A vacuum pump's casing is pulled down onto its base by this ring, and the pull clamps a stack of stator rings inside.
- Above: the casing's cylindrical stainless wall, bore 424, outside 434, joined gas-tight.
- Below: a base 484 across with a 423.8 spigot. The ring hangs 1 mm clear of the base's rim and must never touch it.
- The spigot carries an O-ring that stands out to about 426 before it is squeezed. It begins 4.5 mm above the ring's lower face and needs a 424 bore to seal on.
- Eight M10 screws on a 460 circle, each pulling 7.5 kN, with 20 mm washers.
- Clean vacuum inside, room air outside, 80 C bake-out.
- 200 a year.

Because the ring hangs free, the screws try to roll it. They pull at 230 mm radius and the wall holds at 214.5, a lever of 15.5 mm. The ring's bending moment is 60,000 × 15.5/2π = 148,000 Nmm. At a screw hole, 19 mm of width is left, so a 23 mm thickness sees 6 × 148,000/(19 × 23²) = 88 MPa. At 12 mm it would be 325 MPa, beyond the yield of 304.

I turn it from 304, which welds to the wall and stays clean in vacuum. Bore and lower face are trued after welding, since the heat pulls them out of round.

The bore opens from 424 to 427 mm over the lowest 3 mm. That catches the O-ring without cutting it and ends below the place where it seals. The eight holes are 11 mm, and the washers clear the wall by 3 mm.

The model, in build123d:

```python
"""Casing flange."""

from build123d import *

CLEAR = {3: 3.4, 4: 4.5, 5: 5.5, 6: 6.6, 8: 9, 10: 11}


def circle(d, count, z, start=0, below=False):
    """Places on a bolt circle; holes and shanks run along each place's -z."""
    return [Rot(0, 0, start + 360 * k / count) * Pos(d / 2, 0, z) * Rot(180 * below, 0, 0) for k in range(count)]


BASE_D = 484
CASING_D = 434
CASING_WALL = 5
CASING_BORE = CASING_D - 2 * CASING_WALL
FLANGE_T = 23
FLANGE_CIRCLE = 460
CASING_LEAD = 3
CASING_HOLES = circle(FLANGE_CIRCLE, 8, 0)


def up(z, places):
    """The same pattern at another height."""
    return [Pos(0, 0, z) * place for place in places]


def turned(*corners, mode=Mode.ADD):
    """Revolves a half section; a corner is (diameter, z) or (diameter, z, chamfer)."""
    with BuildSketch(Plane.XZ) as half:
        Polygon([(d / 2, z) for d, z, *_ in corners], align=None)
        for d, z, size in (corner for corner in corners if len(corner) == 3):
            chamfer(half.vertices().sort_by_distance((d / 2, z, 0))[0], size)
    revolve(half.sketch, Axis.Z, mode=mode)


def holes(places, d, depth):
    with Locations(places):
        Cylinder(d / 2, depth, align=(Align.CENTER, Align.CENTER, Align.MAX), mode=Mode.SUBTRACT)


def casing_flange_blank(stock=0):
    """Stock is what stays on the face and in the bore until the casing is welded."""
    with BuildPart() as blank:
        turned((CASING_BORE - stock, CASING_LEAD + stock), (CASING_BORE + CASING_LEAD + stock, -stock),
               (BASE_D, -stock, 0.5 + stock), (BASE_D, FLANGE_T, 1.5), (CASING_BORE - stock, FLANGE_T))
    return blank.part


with BuildPart() as flange:
    add(casing_flange_blank())
    holes(up(FLANGE_T, CASING_HOLES), CLEAR[10], FLANGE_T)

result = flange.part
```
